A folding quadcopter's electronics need a rain-tight room (IP54) between decks 15.9 mm apart, under a foam gasket squeezed to 1 mm; 300 a year. With x from the centreline, y toward the tail (the room's end walls stand at y 36 and 161) and z up from the lower deck's top, 1.7 mm screws enter from below at (±14.6, 41), (−9.5, 58) and (−18.7, 52), from above at (±14.6, 57.5), and from both at (±14.6, 106) and (±14.6, 156), while boards rest at z 2.7 on a 30.5 mm square round (0, 82) with M2 screws, at z 11.2 on (±14.6, 41) and at z 17.7 on (±12.5, 113.5 and 148.5). The 1.8 mm lower deck has 6 mm holes for the front two posts of that square and a window round the rear two. The upper deck has a window 33 mm wide, through which the posts at z 17.7 rise, under a cover that the screws from above hold down. Ways out are 4 mm motor spigots at x ±22, y 74.5 and 118, z 5.2, a 13 × 7.2 mm port at (22, 86.5, 10.3) with a plug whose tether has a 2 mm stud at (22, 101.5, 10.3), a 12 × 6.5 mm floor sensor at (6, 51), battery leads at (−18.7, 60), a bundle of seven leads, 2.3 mm wide, in 4.4 mm of sealant at x −6.3 in front, and a 2 mm vent under a membrane behind.

So many posts and openings in a thin shell would need a costly mould with side slides. Powder printing in PA12 makes them without tooling at 300 a year.

Walls and floor are 0.8 mm thick to save mass. The rim turns inward to 2.6 mm, because the gasket needs a wider seat than the wall offers. It ends 1 mm below the upper deck. Four columns run the full 15.9 mm, so tightening the deck stops on them and the foam keeps its 1 mm.

All screw holes are blind, so no water enters along a thread. The screws at (±14.6, 57.5) have short lugs that hang from the side walls and leave the floor free. Small ribs tie columns and front posts to the walls. The M2 board posts have bores for heat-set inserts.

The front bundle gets a notch that is open to the rim, so leads are laid in with their plugs on and then sealed. The slot for the battery leads is potted.

The part in build123d (millimetres):

```python
"""Electronics tub. Closed room for the electronics between the decks."""

import math
from build123d import *

CUT = Mode.SUBTRACT
DECK_T = 1.8
BELLY_Z = 19  # underside of the lower deck, above the ground like every other _Z; the part's own z = 0 lies at FLOOR_Z
DECK_GAP = 15.9
FLOOR_Z = BELLY_Z + DECK_T
ROOF_Z = FLOOR_Z + DECK_GAP
TOP_Z = ROOF_Z + DECK_T
WALL = 0.8  # printed walls
LEAD_IN = 0.3
PILOT_D = 1.35
BOSS_D = 4.2
SHORT_SCREW, LONG_SCREW, TIP_ROOM = 6, 8, 0.5
FLANGE_T = 1.6
TUB_X, TUB_Y, TUB_R, RIM_W = 22, (36, 161), 4, 2.6
TUB_GASKET_GAP = 1
RADIO_POSTS = [(s * 14.6, 41) for s in (1, -1)]
COLUMNS = [(s * 14.6, y) for y in (106, 156) for s in (1, -1)]
LUGS = [(s * 14.6, 57.5) for s in (1, -1)]  # hang from the tub's walls, and keep the cover down on its gasket
LEAD_Y, LEAD_Z, SPIGOT_D = {True: 74.5, False: 118}, 26, 4  # the motors' sockets on the tub's walls
NOTCH_X, NOTCH_Z, NOTCH_WIDE = -6.3, 27, 4.4  # open to the rim: the nose's leads are laid in with their plugs on
PORT_Y, PORT_Z, PORT, TETHER_L = 86.5, 31.1, (13, 7.2), 15  # passes the largest USB Type-C overmould, 12.35 x 6.5
VENT_Z = 29
COVER_H = 4.1
BOARD_T = 1
STACK_Y, STACK_PITCH, STACK_POST_D = 82, 30.5, 5.6
STACK_HOLES = [(a * STACK_PITCH / 2, b * STACK_PITCH / 2) for a in (1, -1) for b in (1, -1)]
STACK_POSTS = [(x, STACK_Y + y) for x, y in STACK_HOLES]
MOTOR_BOARD_Z = 23.5
COMPUTER_Y = 131
COMPUTER_CAN = 2
COMPUTER_POSTS = [(a * 12.5, COMPUTER_Y + b * 17.5) for a in (1, -1) for b in (1, -1)]
PAD_GAP = 1.1
COMPUTER_Z = TOP_Z + COVER_H - PAD_GAP - COMPUTER_CAN - BOARD_T
RADIO_Z = 32
FLOW_AT, FLOW_EYE = (6, 51), (12, 6.5)
STRAP_T = 1.4
PLUG_X = -18.7
SLEEVE_SCREWS = [(-9.5, 58), (PLUG_X, 52)]
POWER_SLOT_Y, POWER_SLOT = 60, (4.6, 2.2)


def block(x, y, z, mode=Mode.ADD):
    """A box between three pairs of coordinates."""
    with Locations(tuple(sum(v) / 2 for v in (x, y, z))):
        Box(*(abs(v[1] - v[0]) for v in (x, y, z)), mode=mode)


def posts(places, d, z0, z1, mode=Mode.ADD):
    """Upright cylinders."""
    with Locations(*[(x, y, (z0 + z1) / 2) for x, y in places]):
        Cylinder(d / 2, abs(z1 - z0), mode=mode)


def rod(start, way, d, length, mode=Mode.ADD):
    """A cylinder that runs from a point along a direction."""
    with Locations(Plane(start, z_dir=way).location):
        Cylinder(d / 2, length, align=(Align.CENTER, Align.CENTER, Align.MIN), mode=mode)


def outline(corners):
    """A sketch from corners (u, v) or (u, v, radius)."""
    turn = sum(a[0] * b[1] - a[1] * b[0] for a, b in zip(corners, [*corners[1:], corners[0]]))
    with BuildSketch() as sketch:
        Polygon(*[c[:2] for c in (corners if turn > 0 else corners[::-1])], align=None)
        for u, v, *radius in corners:
            if radius:
                fillet(sketch.vertices().sort_by_distance((u, v, 0))[0], radius[0])
    return sketch.sketch


def pane(x, y, r):
    """A rectangle with round corners."""
    return outline([(x[0], y[0], r), (x[1], y[0], r), (x[1], y[1], r), (x[0], y[1], r)])


def tub_plan(inset):
    return pane((inset - TUB_X, TUB_X - inset), (TUB_Y[0] + inset, TUB_Y[1] - inset), TUB_R - inset)


MOTOR_SOCKETS = [Plane((side * TUB_X, LEAD_Y[front], LEAD_Z), (0, 0, 1) if front else (0, 1, 0), (side, 0, 0)) for front in (True, False) for side in (1, -1)]  # x toward the plug, z out of the wall


def port_plan(grow):
    return Plane.YZ * pane((-PORT[0] / 2 - grow, PORT[0] / 2 + grow), (-PORT[1] / 2 - grow, PORT[1] / 2 + grow), 1 + grow)


rim, deep, board_deep, sleeve_deep = DECK_GAP - TUB_GASKET_GAP, SHORT_SCREW - DECK_T + TIP_ROOM, SHORT_SCREW - BOARD_T + TIP_ROOM, LONG_SCREW - FLANGE_T - DECK_T + TIP_ROOM
stack, radio, computer = MOTOR_BOARD_Z - FLOOR_Z, RADIO_Z - FLOOR_Z, COMPUTER_Z - FLOOR_Z
with BuildPart() as part:
    extrude(tub_plan(0), rim)
    extrude(Pos(0, 0, WALL) * tub_plan(WALL), rim - 2 * WALL, mode=CUT)
    extrude(Pos(0, 0, WALL) * tub_plan(RIM_W), rim, mode=CUT)
    posts(COLUMNS, BOSS_D, 0, DECK_GAP)
    posts(RADIO_POSTS, BOSS_D, 0, radio)
    posts(COMPUTER_POSTS, BOSS_D - 0.4, 0, computer)
    posts(SLEEVE_SCREWS, BOSS_D, 0, sleeve_deep + WALL)
    posts(LUGS, BOSS_D, DECK_GAP - deep - WALL, DECK_GAP)
    posts(STACK_POSTS, STACK_POST_D, -DECK_T, stack)
    chamfer(part.edges().group_by(Axis.Z)[0], LEAD_IN)
    for x, y in COLUMNS + RADIO_POSTS:
        block((x, math.copysign(TUB_X - WALL / 2, x)), (y - WALL / 2, y + WALL / 2), (0, 4))  # ribs to the wall
    for x, y in LUGS:
        block((x, math.copysign(TUB_X - WALL / 2, x)), (y - WALL / 2, y + WALL / 2), (DECK_GAP - deep - WALL, rim))
    posts(RADIO_POSTS, PILOT_D, 0, deep, CUT)  # all blind, so that no water comes in
    posts(COLUMNS, PILOT_D, 0, LONG_SCREW - STRAP_T - DECK_T + TIP_ROOM, CUT)
    posts(SLEEVE_SCREWS, PILOT_D, 0, sleeve_deep, CUT)
    posts(COLUMNS + LUGS, PILOT_D, DECK_GAP - deep, DECK_GAP, CUT)
    posts(RADIO_POSTS, PILOT_D, radio - board_deep, radio, CUT)
    posts(COMPUTER_POSTS, PILOT_D, computer - board_deep, computer, CUT)
    posts(STACK_POSTS, 3, stack - 3.7, stack, CUT)  # heat-set inserts M2 x 3
    for socket in MOTOR_SOCKETS:
        rod(socket.origin - Vector(0, 0, FLOOR_Z), -socket.z_dir, SPIGOT_D + 0.1, WALL, CUT)
    for grow, mode in ((WALL, Mode.ADD), (0, CUT)):
        block((NOTCH_X - NOTCH_WIDE / 2 - grow, NOTCH_X + NOTCH_WIDE / 2 + grow), (TUB_Y[0], TUB_Y[0] + RIM_W), (NOTCH_Z - FLOOR_Z - grow, rim), mode)
    rod((TUB_X, PORT_Y + TETHER_L, PORT_Z - FLOOR_Z), (-1, 0, 0), 2, WALL, CUT)  # for the stud of the port plug's tether
    extrude(Pos(TUB_X, PORT_Y, PORT_Z - FLOOR_Z) * port_plan(0), WALL, dir=(-1, 0, 0), mode=CUT)
    rod((0, TUB_Y[1], VENT_Z - FLOOR_Z), (0, -1, 0), 2, WALL, CUT)  # barometer vent
    with BuildSketch():
        with Locations(FLOW_AT):
            Rectangle(FLOW_EYE[0] + 0.4, FLOW_EYE[1] + 0.4)
        with Locations((PLUG_X, POWER_SLOT_Y)):
            SlotOverall(*POWER_SLOT)  # potted round the battery leads
    extrude(amount=WALL, mode=CUT)

result = part.part
```
